A small roller runs on the robot's rubber tyre and turns a slotted disc, so that the computer can count travel. Two are needed each year.

Take the disc's face on the tyre side as datum. The disc is 1 mm thick and 21 mm across, has 24 slots and a 5 mm bore, and must turn with the roller and run true to it. The tyre's near face is 2.8 mm from the datum, and the tyre is 10 mm wide. A fork holds the roller: one cheek is 7.3 mm from the datum on the tyre side, the other 1.9 mm on the far side. A fixed steel pin of 2 mm passes through both cheeks. A light barrier straddles the disc's rim: its legs end 6.5 mm from the pin's axis, and the one on the tyre side stands over the roller, 1 to 2.7 mm from the datum.

One slot must stand for no more than 2 mm of travel. The tyre moves at 0.29 m/s, and a cord presses the roller on with about 0.7 N. It works dry, among household dust.

One slot per 2 mm of travel allows a circumference of 24 x 2 = 48 mm, or 15 mm across. The light barrier sets the closer limit: its leg ends 6.5 mm from the axis, so the roller must stay under 13 mm. I choose 11 mm, which clears the leg by 1 mm: π x 11/24 = 1.44 mm a slot, and about 500 rpm at full speed.

It is turned in brass C360, which cuts easily and runs directly on the steel pin, so no bush is needed at this load. The bore is 2.1 mm, for a free fit.

The body is 7 mm long. Its first 2.8 mm bridge the gap that keeps the disc off the tyre's side, and the other 4.2 mm bear on the rubber. A 4.96 mm spigot centres the disc, which is glued against the shoulder. The spigot is 1.6 mm long, so it stands 0.6 mm beyond the disc and meets the fork's cheek first. In all, the roller is 8.6 mm long in a 9.2 mm gap. The spigot's end has a 0.3 mm chamfer to start the disc.

The model, in build123d:

```python
"""Odometer roller."""

from build123d import *

EDGE_BREAK = 0.3  # chamfer on turned pieces
ROLLER_D = 11
ROLLER_L = 7
ROLLER_BORE = 2.1
SPIGOT_D = 4.96
SPIGOT_L = 1.6
BELOW, ABOVE = (Align.CENTER, Align.CENTER, Align.MAX), (Align.CENTER, Align.CENTER, Align.MIN)

with BuildPart() as roller:
    Cylinder(ROLLER_D / 2, ROLLER_L, align=BELOW)
    Cylinder(SPIGOT_D / 2, SPIGOT_L, align=ABOVE)
    chamfer(roller.edges().group_by(Axis.Z)[-1], EDGE_BREAK)
    Hole(ROLLER_BORE / 2)

result = roller.part
```
